We need 20,000 pads a year to carry the guide rails of a bench-top slide. Each holds a rail's flat foot 17.5 mm above a painted plywood bench, and one M6 screw comes up through bench and pad into the rail. From that screw's axis, the foot reaches 10 mm inward and 22 mm outward. The load, up to 170 N downward or 70 N upward, acts on the rail's head 32 mm outward. From 29.5 mm outward a moving bearing block passes only 0.5 mm above the rail's seat, and the belt's edge lies 68 mm inward. Pads stand every 240 mm along the rail.

The load acts under the moving block, where 0.5 mm is too little air for a pad on painted plywood. So the pad ends 27 mm from the screw, 2.5 mm short of the block and 5 mm past the rail's foot. Pressed down, the rail tips over its foot's outer edge and asks 170 × 10 / 22 = 77 N of the screw. Lifted, it tips over the inner edge and asks 70 × 42 / 10 = 294 N. An M6 holds both easily.

Inward it runs 43 mm, well clear of the belt, which makes it 70 mm wide. It is 40 mm long along the rail and spreads the load on the plywood.

At this number a plain flat is cheapest: 6061-T6 extruded to the 17.5 mm height, sawn off, drilled 6.6 mm and anodised black. The height comes from the extruded faces and needs no milling.

CAD program (build123d, mm):

```python
"""Rail support. The origin is the middle of its underside; +y points outward, and the screw's axis stands at y = 8."""

from typing import NamedTuple
from build123d import *

RAIL_Y = 110
RAIL_Z = 17.5
RAIL_SCREW_Y = -32
SUPPORT = (40, 70)
SUPPORT_Y = 70
UP = (Align.CENTER, Align.CENTER, Align.MIN)
Z = Vector(0, 0, 1)
PITCH = {2: 0.4, 2.5: 0.45, 3: 0.5, 4: 0.7, 5: 0.8, 6: 1, 8: 1.25}


class Holes(NamedTuple):
    """Like holes. places: (mouth, way into the piece). thread: its depth, if d is a thread's size."""
    places: list
    d: float
    depth: float
    thread: float = 0
    sink: float = 0  # countersink's diameter
    counter: tuple = ()  # counterbore's diameter and depth
    reamed: bool = False
    fine: float = 0  # pitch of a fine thread

    @property
    def core(self):
        """The drill's diameter."""
        if not self.thread:
            return round(self.d - 0.2, 1) if self.reamed else self.d
        size = self.d - (self.fine or PITCH[self.d])
        return round(size + 0.001, 2 if size < 3 else 1)

    @property
    def drilled(self):
        return self.depth + 0.6 * self.reamed


def outline(corners, plane=Plane.XZ):
    """A closed sketch through corners; a third number is that corner's radius."""
    with BuildSketch(plane) as sketch:
        Polygon(*[c[:2] for c in corners], align=None)
        for c in corners:
            if len(c) > 2:
                fillet(sketch.vertices().sort_by_distance((c[0], c[1], 0))[0], c[2])
    return sketch.sketch


def turned(corners):
    """A half section of (radius, z), revolved about z."""
    with BuildPart() as body:
        revolve(outline(corners), Axis.Z)
    return body.part


def drill(*patterns):
    """Cuts the holes out of the part that is being built."""
    for h in patterns:
        r = h.d / 2
        if h.counter:
            mouth = [(h.counter[0] / 2, -0.2), (h.counter[0] / 2, h.counter[1]), (r, h.counter[1])]
        elif h.sink:
            mouth = [(h.sink / 2 + 0.2, -0.2), (r, h.sink / 2 - r)]
        else:
            mouth = [(r, -0.2)]
        full = h.thread or h.depth + 0.5 * h.reamed
        floor = [(r, full), (h.core / 2, full), (h.core / 2, h.drilled)] if h.core < h.d else [(r, full)]
        tool = turned([(0, -0.2), *mouth, *floor, (0, h.drilled)])
        add([Plane(at, z_dir=way).location * tool.solid() for at, way in h.places], mode=Mode.SUBTRACT, clean=False)


def support_holes():
    return [Holes([(Vector(0, RAIL_Y + RAIL_SCREW_Y - SUPPORT_Y, RAIL_Z), -Z)], 6.6, RAIL_Z + 1)]


with BuildPart() as block:
    Box(*SUPPORT, RAIL_Z, align=UP)
    drill(*support_holes())

result = block.part
```
